A removable finger for a miniature gripper, changed by the user with a hex key. Heights are from the body's underside, down negative.
- It is fixed to the inner face of a 1.5 mm jaw plate. A second plate slides past, 3.5 mm away. Both plates end at -5.6 mm.
- Plate holes: two of 2.2 mm, 5 mm apart, at -3.1 mm, for M2 x 4 screws from outside.
- Locating notch midway between them: 1.3 mm wide, open downward, its top at -2 mm.
- Levers between the plates sweep down to -0.8 mm.
- Pads: two M2 screws across the fingertip, 5 mm apart, from either side.
- Reach: at least 15 mm below the underside.
- Loads at -13 mm: up to 34 N along the travel, 5 N downward.
- Moulding shop, dry. 3,000 a year.

The screws come from outside and the room is between the plates, so the finger is a T with its head in that gap. The head is 3.2 mm thick, which leaves 0.3 mm to the passing plate, and starts at -1.2 mm, below the levers. At 9.5 mm long it holds both M2 threads, with a 1.2 mm hole between them for a spring pin that enters the notch.

Below the plates the bar thickens to 4.6 mm, centred on the gap. One step rests against the lower edge of its own plate; the other lies at -7.3 mm, clear of the second plate.

The bar is 4 mm wide and ends at -18.1 mm. Two M2 threads run right across it, so pads fit on either side. Bending just under the head is 34 x 6.4 / 10 = 22 MPa.

It is milled from C45, hardened to 45 HRC against knocks, and blackened.

The model, in FreeCAD:

```python
"""Finger 8."""

import FreeCAD as App
import Part
from FreeCAD import Vector

# Slides
plate = 1.5
gap = 3.5  # between the two plates
slide_foot_z = -5.6
screw = 2
screw_pitch = 5
screw_z = -3.1
locator_d = 1.2
# Fingers
finger_w = 4
finger_t = 4.6
tip_z = -18.1
head_l = 9.5
head_top_z = -1.2
head_foot_z = -6.6
step_z = -7.3
tip_thread = 2  # ISO metric coarse, for the user's pads
tip_pitch = 5
tip_end = 2.6

EDGE = 0.3  # broken edges and lead-ins
MOUTH = 0.2  # chamfer of holes
PASS = 0.3  # between pieces that pass each other

head_t, ledge = gap - PASS, (finger_t - gap) / 2
tip_holes_z = [tip_z + tip_end, tip_z + tip_end + tip_pitch]


def finger_outline():
    """A T: the head that is screwed to the slide, and the bar that grips."""
    top, foot, tip = head_top_z - screw_z, head_foot_z - screw_z, tip_z - screw_z
    right = [
        (finger_w / 2 - EDGE, tip),
        (finger_w / 2, tip + EDGE),
        (finger_w / 2, foot),
        (head_l / 2, foot),
        (head_l / 2, top - EDGE),
        (head_l / 2 - EDGE, top),
    ]
    left = [(-x, y) for x, y in reversed(right)]
    points = [Vector(x, y, 0) for x, y in right + left]
    return Part.Face(Part.makePolygon(points + points[:1]))


def make_finger():
    """Origin: on the locating pin, in the face that lies on the slide; z points to the other slide."""
    finger = finger_outline().translated(Vector(0, 0, -ledge)).extrude(Vector(0, 0, finger_t))
    # One rebate seats on the slide's face and lower edge; the other clears the second slide
    finger = finger.cut(Part.makeBox(head_l, head_l, ledge, Vector(-head_l / 2, slide_foot_z - screw_z, -ledge)))
    finger = finger.cut(Part.makeBox(head_l, head_l, finger_t, Vector(-head_l / 2, step_z - screw_z, head_t)))

    down = Vector(0, 0, -1)
    finger = finger.cut(Part.makeCylinder(locator_d / 2, finger_t, Vector(0, 0, head_t), down))
    for side in (-1, 1):
        at = Vector(side * screw_pitch / 2, 0, head_t)
        finger = finger.cut(Part.makeCylinder(screw / 2, finger_t, at, down))
        finger = finger.cut(Part.makeCone(screw / 2 + MOUTH, screw / 2, MOUTH, at, down))

    for z in tip_holes_z:
        at = Vector(-finger_w / 2, z - screw_z, gap / 2)
        finger = finger.cut(Part.makeCylinder(tip_thread / 2, finger_w, at, Vector(1, 0, 0)))
        for side in (-1, 1):
            at = Vector(side * finger_w / 2, z - screw_z, gap / 2)
            finger = finger.cut(
                Part.makeCone(tip_thread / 2 + MOUTH / 2, tip_thread / 2, MOUTH / 2, at, Vector(-side, 0, 0))
            )
    return finger.removeSplitter()


result = make_finger()
Part.show(result)
```
